An ultrasonic module looks out through the curved back skirt of a reception robot, at the left heel, and this part holds it there. The datum is the skirt's outer surface midway between its two holes, which are 16.5 mm across and 26 mm apart; the module looks square to the surface at that point. The skirt is 3 mm ABS, and its shape is supplied as a surface. The module is a board of 45 x 20 mm with two cans, 16 mm across and 12 long, on the same 26 mm spacing. The cans' ends should lie within 2 mm of the skirt's surface, inside or out. There is no load beyond the module's 9 g and an occasional knock. Thirty a year.

One side of the part is flat for the board, and the other must match a skirt that curves both ways. Such a face is free when printed, so the part is made in PA12.

Its outline is a rounded slot, 50 x 24 mm. Two 16.5 mm holes continue those of the skirt, with 3.75 mm of wall round each can. The flat face lies 13 mm under the skirt's outer surface at the datum, which puts the ends of the 12 mm cans 1 mm below it there. As the skirt curves away to both sides, the cans' outer edges stand out by about 1 mm.

The curved face copies the inside of the skirt, moved 0.15 mm straight forward to leave room for adhesive. At the datum the skirt faces 31 degrees away from straight back, so the gap there is 0.15 x cos 31° = 0.13 mm. At the middle the part is therefore 9.87 mm thick, and elsewhere whatever the curve leaves. That face also aims the module while the bond sets, but it doesn't fix the holder's place: slid 1 mm along the skirt, it still fits within 0.1 mm. The module's cans, put through the holes of holder and skirt before the bond sets, do that. The board is bonded to the flat side, so no screws are needed for 9 g.

The part in CadQuery (millimetres):

```python
"""Left heel holder, drawn where it sits in the robot: x points to the robot's left, y to its back, and z up from the floor.
The datum on the skirt is HEELS[0], at about (212, 98, 163); its own z points out of the skirt."""

import math
import cadquery as cq

GLUE = 0.15
WALL = 3
SEAM_Y = 50
DRAFT = 0.024
BODY = [(-20, 260, -255, 130, 7.5, 12, -1), (20, 260, -255, 130, 7.5, 12, 0), (70, 259, -252, 130, 7.4, 11.5, 0), (130, 253, -240, 130, 7, 10.5, 0),
        (175, 242, -220, 130, 6.3, 9, 0), (215, 222, -184, 130, 5.2, 6.8, 0), (250, 199, -147, 130, 4.3, 5, 0), (282, 186, -131, 130, 3.9, 4.4, 0),
        (325, 191, -138, 130, 3.9, 4.4, 0), (400, 208, -163, 130, 3.9, 4.5, 0), (500, 221, -183, 141, 3.9, 4.6, 0), (620, 231, -196, 157, 3.9, 4.6, 0),
        (750, 237, -201, 164, 3.9, 4.6, 0), (880, 239, -201, 165, 3.9, 4.6, 0), (950, 238, -199, 165, 3.9, 4.6, 0.2), (993, 227, -191, 161, 3.7, 4.3, 0.7),
        (1021, 202, -172, 153, 3.3, 3.7, 1), (1036, 162, -140, 141, 2.8, 3, 1), (1042, 100, -80, 110, 2.3, 2.3, 1), (1045, 40, 0, 76, 2, 2, 1)]
BACK_FULL = (2.8, 2.2)
SONAR_HOLE = 16.5
SONAR_PITCH = 26  # HC-SR04
HEEL_SONAR = (212, 163)
SONAR_SUNK = 13
SONAR_SEAT = 24


def sin(degrees):
    return math.sin(math.radians(degrees))


def cos(degrees):
    return math.cos(math.radians(degrees))


def running(steps):
    """The length run before each step, and after the last."""
    run = [0]
    for step in steps:
        run.append(run[-1] + step)
    return run


def bisect(values, limit, key=lambda value: value):
    """How many of the rising values are not above the limit."""
    low, high = 0, len(values)
    while low < high:
        middle = (low + high) // 2
        if limit < key(values[middle]):
            high = middle
        else:
            low = middle + 1
    return low


def smooth(rows):
    """A curve through the rows that never overshoots them, asked by the length along it; and that length."""
    steps = [math.hypot(b[0] - a[0], max(abs(v - u) for u, v in zip(a[1:4], b[1:4]))) for a, b in zip(rows, rows[1:])]
    rates = [[(v - u) / h for u, v in zip(a, b)] for a, b, h in zip(rows, rows[1:], steps)]
    slopes = [rates[0], *([2 * p * q / (p + q) if p * q > 0 else 0 for p, q in zip(a, b)] for a, b in zip(rates, rates[1:])), rates[-1]]
    run = running(steps)

    def row(s):
        k = min(max(bisect(run, s) - 1, 0), len(steps) - 1)
        t, h = (s - run[k]) / steps[k], steps[k]
        return [(1 + 2 * t) * (1 - t) ** 2 * a + t * (1 - t) ** 2 * h * p + t * t * (3 - 2 * t) * b + t * t * (t - 1) * h * q
                for a, b, p, q in zip(rows[k], rows[k + 1], slopes[k], slopes[k + 1])]
    return row, run[-1]


def half_section(row, side, count=16, past=12):
    """Points round the front (-1) or back (1) of one row, from just past the seam on one flank to the other."""
    z, half, front, back, p, q, tip = row
    depth, (p, q) = (back - SEAM_Y, BACK_FULL) if side > 0 else (front - SEAM_Y, (p, q))
    fine = [(half + DRAFT * past, -past * side)]
    for k in range(301):
        rise = sin(0.3 * k) ** (2 / q)
        fine.append(((half - DRAFT * abs(depth) * rise) * round(cos(0.3 * k), 12) ** (2 / p), depth * rise))
    run = running(math.dist(a, b) for a, b in zip(fine, fine[1:]))
    spots = [(bisect(run, s := run[-1] * k / count) - 1, s) for k in range(count)]
    quarter = [[u + (v - u) * (s - run[i]) / (run[i + 1] - run[i]) for u, v in zip(fine[i], fine[i + 1])] for i, s in spots]
    return [cq.Vector(x, SEAM_Y + y, z - tip * DRAFT * side * y) for x, y in [*quarter, (0, depth), *((-x, y) for x, y in quarter[::-1])]]


def spline(points):
    return cq.Edge.makeSpline(points, parameters=list(range(len(points))))


def inside_section(s, side, wall):
    """The section s along the body, a wall's thickness under the skin."""
    row = smooth(BODY)[0]
    points = half_section(row(s), side)
    line = spline(points)
    rises = [b - a for a, b in zip(half_section(row(s - 8), side), half_section(row(s + 8), side))]
    return [p - line.tangentAt(k, mode="parameter").cross(rise).normalized() * (wall * side)
            for k, (p, rise) in enumerate(zip(points, rises))]


def torso(side, wall, count=56):
    """The room inside the front (-1) or back (1) of the body, as a solid."""
    row, length = smooth(BODY)
    wires = []
    for k in range(count):
        s = length * k / (count - 1)
        points = inside_section(s, side, wall)
        if k in (0, count - 1):
            points = [cq.Vector(p.x, p.y, row(s)[0] - wall * bool(k) - row(s)[6] * DRAFT * side * (p.y - SEAM_Y)) for p in points]
        wires.append(cq.Wire.assembleEdges([spline(points), cq.Edge.makeLine(points[-1], points[0])]))
    return cq.Solid.makeLoft(wires)


def along_body(z):
    row, length = smooth(BODY)
    return bisect(range(round(length * 10)), z, key=lambda s: row(s / 10)[0]) / 10


def on_skirt(x, z):
    """A place on the outside of the back skirt; its z points out, and its x lies level."""
    below, here, above = (spline(half_section(smooth(BODY)[0](along_body(z) + step), 1)) for step in (-8, 0, 8))
    share = bisect(range(500), -abs(x), key=lambda k: -here.positionAt(k / 1000).x) / 1000
    t = share if x > 0 else 1 - share
    level = here.tangentAt(t)
    return cq.Plane(origin=here.positionAt(t), xDir=level, normal=level.cross(above.positionAt(t) - below.positionAt(t)))


CANS = [(side * SONAR_PITCH / 2, 0) for side in (-1, 1)]
HEELS = [on_skirt(side * HEEL_SONAR[0], HEEL_SONAR[1]) for side in (1, -1)]


def make_left_heel_holder():
    return (
        cq.Workplane(HEELS[0])
        .workplane(offset=-SONAR_SUNK)
        .slot2D(SONAR_PITCH + SONAR_SEAT, SONAR_SEAT)
        .pushPoints(CANS)
        .circle(SONAR_HOLE / 2)
        .extrude(SONAR_SUNK)
        .intersect(cq.Workplane(obj=torso(1, WALL)).translate((0, -GLUE, 0)))
    )


result = make_left_heel_holder()
```
